- Gives a waterproof electrical socket a lasting thread in a mast of printed clear resin. The socket takes a start key that is plugged and pulled every working day.
- Socket: brass, with a 7/16-20 UNF stem 13 mm long. Its O-ring groove, in the face under its hexagon, spans 12.5 to 16.5 mm in diameter and needs a flat, smooth face opposite.
- Mast: the boss round the socket is 22 mm across at that face. The print may be 0.2 mm out.
- A 2.4 mm lead leaves the back of the stem along the axis.
- Sea water at 3.0 MPa presses the socket inward with about 460 N.
- 100 a year.

Printed resin would soon wear as a thread and gives a poor face for an O-ring, so a metal bush takes both jobs. It touches a brass socket in sea water, so I make it of brass too, which avoids a galvanic couple. C360 turns and taps cleanly.

The diameter lies between two limits. The face must reach past the groove's 16.5 mm, and the 22 mm boss must keep some wall. At 18 mm the seal land has 0.75 mm to spare on each side, and with 0.2 mm of epoxy round the bush the resin is still 1.8 mm thick.

A length of 15 mm takes the whole 13 mm stem and gives π x 18 x 15 = 850 mm² of bond. The thread runs right through, so the lead leaves at the back. It is tapped from the sealing face in the same chucking, which keeps the two square. A 0.5 mm chamfer leads the inner end into the epoxy.

The part in build123d (millimetres):

```python
"""Key bush. z = 0 is the face that the socket seals on."""

import math
from build123d import *

SOCKET_THREAD = 11.11
KEY_BUSH_D = 18
KEY_BUSH_L = 15


def outline(corners, plane=Plane.XY):
    """A closed sketch. A corner is a point; a pair of points is an arc through the first to the second."""
    with BuildSketch(plane) as sketch:
        with BuildLine():
            here = corners[0]
            for corner in corners[1:]:
                if isinstance(corner[0], tuple):
                    ThreePointArc(here, *corner)
                    here = corner[1]
                else:
                    Line(here, corner)
                    here = corner
            if math.dist(here, corners[0]) > 1e-6:
                Line(here, corners[0])
        make_face()
    return sketch.sketch


def half_section(corners):
    """The half section of a piece that is round about Z, from (radius, z) corners."""
    return outline(corners, Plane.XZ)


r, bore = KEY_BUSH_D / 2, SOCKET_THREAD / 2
with BuildPart() as bush:
    revolve(half_section([(bore, 0), (r, 0), (r, 0.5 - KEY_BUSH_L), (r - 0.5, -KEY_BUSH_L), (bore, -KEY_BUSH_L)]), Axis.Z)

result = bush.part
```
